Each finger of a robotic hand hinges between two upright supports on the palm plate. This is the support on the drive rod's side. Measure from the hinge axis, forward being toward the fingertip.

- An M3 screw forms the axis, 8.5 mm above the plate, and clamps the support's inner face against a 9 mm washer.
- The plate is 5 mm thick, give or take 0.4. It offers a closed slot 5.3 x 4.6 mm, centred 6.5 mm behind the axis, and a 2.4 mm hole directly below the axis.
- The plate ends 12 mm forward; a motor's mounting ear starts 15.5 mm behind.
- A ball link 7.2 mm across swings over the support, its centre 10.2 mm from the axis.
- A knock on the fingertip pushes the support forward or back with 110 N at the axis.
- Yearly need: 2,000. Indoors, dry.

The 110 N acts 8.5 mm above the plate, so the cheek must resist both sliding and tipping. I split the two jobs. A tenon in the slot takes the thrust: 110/(5 x 4) = 5.5 MPa in shear. The slot pushes back about 1.9 mm below the plate's top, halfway down the tenon's straight flank, and so bends its root with 110 x 1.9/(4 x 5 x 5/6) = 12.5 MPa. On a push back, the foot's heel also bears on the plate with 110 x (8.5 + 1.9)/12.5 = 92 N, 2.5 mm behind the middle of the rear relief, and bends the 5 mm of foot above that relief with 92 x 2.5/(4 x 5 x 5/6) = 14 MPa. Both together, times about 1.5 for the notch effect at the reliefs, make 40 MPa at most; acrylic breaks near 70 MPa. One M2 screw from below, tapped into the foot under the axis, holds it down. Tipping over the foot's end, 12 mm away, asks 110 x (8.5 + 1.9)/12 = 95 N of that screw.

The plate is 4 mm acrylic, laser cut, then drilled and tapped from its edge. The thread is 6.2 mm deep and leaves 1 mm of wall on each side.

The tenon is 4.6 mm long, so it never stands out of the thinnest palm plate, and its end corners are cut to lead it in. Reliefs of 1 mm radius at its root let the foot sit flat and spare the acrylic a sharp notch.

The top is a 5 mm radius round the axis. That passes the ball link by 10.2 - 3.6 - 5 = 1.6 mm.

CAD program (CadQuery, mm):

```python
"""Plain cheek."""

import math
import cadquery as cq

PLATE_T = 5
SEGMENT_T = 4               # segments and cheeks
PLATE_SCATTER = 0.4
M2 = 2
M3_CLEAR = 3.2
PITCH = {M2: 0.4}
KNUCKLE_H = 8.5             # pivot above the plate
CHEEK_BACK, CHEEK_TOP_R, CHEEK_NOSE_H = 12.5, 5, 4.5
EDGE = 12
TAB_LEAD_IN = 0.8
TENON_AT, TENON_L = -6.5, 5
CHEEK_THREAD = 6.2
TENON_ROOT_R = 1


def round_discs(outline, *discs):
    """Carry the outline on tight round discs (x, y, r), anticlockwise, from the first, which is a sharp corner."""
    normals = [
        math.atan2(v - y, u - x) - math.acos((r - s) / math.hypot(u - x, v - y))
        for (x, y, r), (u, v, s) in zip(discs, discs[1:] + discs[:1])
    ]
    for (x, y, r), n_in, n_out in zip(discs[1:], normals, normals[1:]):
        if r == 0:
            outline = outline.lineTo(x, y)
            continue
        sweep = (n_out - n_in) % (2 * math.pi)
        start, middle, end = [
            (x + r * math.cos(a), y + r * math.sin(a)) for a in (n_in, n_in + sweep / 2, n_in + sweep)
        ]
        outline = outline.lineTo(*start).threePointArc(middle, end)
    return outline.close()


def tenon(outline, at, length, root):
    """It ends inside the thinnest palm plate, its corners cut to lead it in."""
    top, end = -KNUCKLE_H, PLATE_SCATTER - KNUCKLE_H - PLATE_T
    left, right = at - length / 2, at + length / 2
    return (
        outline
        .lineTo(left - 2 * root, top)
        .threePointArc((left - root, top + root), (left, top))
        .lineTo(left, end + TAB_LEAD_IN)
        .lineTo(left + TAB_LEAD_IN, end)
        .lineTo(right - TAB_LEAD_IN, end)
        .lineTo(right, end + TAB_LEAD_IN)
        .lineTo(right, top)
        .threePointArc((right + root, top + root), (right + 2 * root, top))
    )


base, back = -KNUCKLE_H, CHEEK_BACK

outline = tenon(cq.Workplane("XY").moveTo(-back, base), TENON_AT, TENON_L, TENON_ROOT_R)
outline = round_discs(
    outline,
    (-back, base, 0),
    (EDGE, base, 0),
    (EDGE - 2, base + CHEEK_NOSE_H, 2),
    (0, 0, CHEEK_TOP_R),
    (2 - back, base + 3, 2),
)
plate = outline.moveTo(0, 0).circle(M3_CLEAR / 2).extrude(SEGMENT_T)

# the tap drill runs on into the pivot's hole
underside = cq.Workplane("XZ", origin=(0, base, SEGMENT_T / 2))
plate = plate.cut(underside.circle((M2 - PITCH[M2]) / 2).extrude(-KNUCKLE_H))
plate = plate.cut(underside.circle(M2 / 2).extrude(-CHEEK_THREAD))

result = plate
```
